Design the top of an oven's cabinet, whose upper face is at z 1750. Here x runs from the cabinet's left face, y back from its front, z from the ground.

The front sheets' inner face is at y 1.5, the right wall's at x 898.5. Two flanges of the front sheets stand together at x 158.5 to 161.5, reach back to y 22 and run up to z 1750. The removable left panel lies flush at x 0 and ends at z 1705. The rear panel lies at y 639. The left side has corner posts of 1.5 mm sheet, flush at x 0, which reach from the front to y 39 and from y 601 to the back. Behind, at y 637.5 to 639, flanges reach in from both sides, to x 25 and from x 875. In the right front corner a flange of the front sheet stands at x 897 to 898.5 and reaches back to y 22. Posts and flanges all run up to z 1750. Four 30 mm uprights end at z 1748.5.

The upper door's hinge plate lies on top, with M6 screws at x 816, 838 and 860, y 54.5, into a pad below. The 26 kg door pulls it sideways with about 140 N.

During assembly an insulated chamber is pushed in level from behind; its highest point passes at z 1736. We build 300 ovens a year.

The roof closes the cabinet and ties its walls together, so I make it a shallow tray of 1.5 mm DC01, laser-cut, folded on four sides and powder-coated with the cabinet.

The front and right lips go down 22 mm inside the neighbouring sheets and give a lap for welding. The left lip is visible. It goes down 44 mm to z 1706, which leaves a 1 mm gap above the removable panel.

The rear lip is only 10 mm high. It ends at z 1740 and lets the chamber pass 4 mm below it; a 22 mm lip would reach z 1728 and block the way.

As drawn, the left lip fills the whole 562 mm between the corner posts, and the rear lip the whole 850 mm between the rear flanges. With no play, a roof or post a few tenths out keeps the tray from dropping in. Both lips must end 0.5 mm short at each end, a gap that a stitch weld still bridges.

A slot 6 mm wide at x 160 runs through the front lip and 23 mm back, so that the two standing flanges can come up through it. Three 6.6 mm holes pass the hinge's M6 screws. The pad below holds their threads, so the thin sheet is only clamped.

The model, in CadQuery:

```python
"""Roof."""

import math

import cadquery as cq

WIDTH, DEPTH, HEIGHT = 900, 640, 1750
T = 1.5
THIN = 1
R = 2 * T  # outside radius of a bend in the main gauge
BACK = DEPTH - THIN  # face that the rear panel lies on
COLUMN = 160
POST = 39  # corner posts in the left side
LAP, REAR_FLANGE, ROOF_LIP = 22, 25, 10
SEAM = 1
SIDE_Z = (160, 1705)
M6_CLEAR = 6.6
TUBE = 30
PAD = 8
FRAME_Y = (T + PAD + TUBE / 2, 515)
HINGE_SCREW_X = (816, 838, 860)
TOP_SCREW_Y = FRAME_Y[0] + TUBE


def block(x0, x1, y0, y1, z0, z1):
    return cq.Workplane(origin=(x0, y0, z0)).box(x1 - x0, y1 - y0, z1 - z0, centered=False)


def folded(plane, start, end, outside, inside, bottom):
    """Sheet folded down from the top at its outside face. Start and end are measured along the plane's normal."""
    way = math.copysign(1, inside - outside)
    return (
        cq.Workplane(plane)
        .workplane(offset=start)
        .moveTo(inside, HEIGHT)
        .lineTo(outside + way * R, HEIGHT)
        .tangentArcPoint((outside, HEIGHT - R), relative=False)
        .lineTo(outside, bottom)
        .lineTo(outside + way * T, bottom)
        .lineTo(outside + way * T, HEIGHT - R)
        .tangentArcPoint((outside + way * R, HEIGHT - T), relative=False)
        .lineTo(inside, HEIGHT - T)
        .close()
        .extrude(end - start)
    )


edge = WIDTH - T
roof = (
    block(R, edge - R, T + R, BACK - R, HEIGHT - T, HEIGHT)
    .union(folded("XZ", -POST, POST - DEPTH, 0, LAP, SIDE_Z[1] + SEAM))
    .union(folded("YZ", REAR_FLANGE, WIDTH - REAR_FLANGE, BACK, BACK - LAP, HEIGHT - ROOF_LIP))
    .union(folded("YZ", R, edge - R, T, LAP, HEIGHT - LAP))
    .union(folded("XZ", -(LAP + SEAM), R - BACK, edge, edge - LAP, HEIGHT - LAP))
    # for the two standing flanges of the front sheets
    .cut(block(COLUMN - R, COLUMN + R, 0, LAP + SEAM, HEIGHT - LAP, HEIGHT))
)
roof = (
    roof.faces(">Z")
    .workplane(origin=(0, 0, HEIGHT))
    .pushPoints([(x, TOP_SCREW_Y) for x in HINGE_SCREW_X])
    .hole(M6_CLEAR)
)

result = roof
```
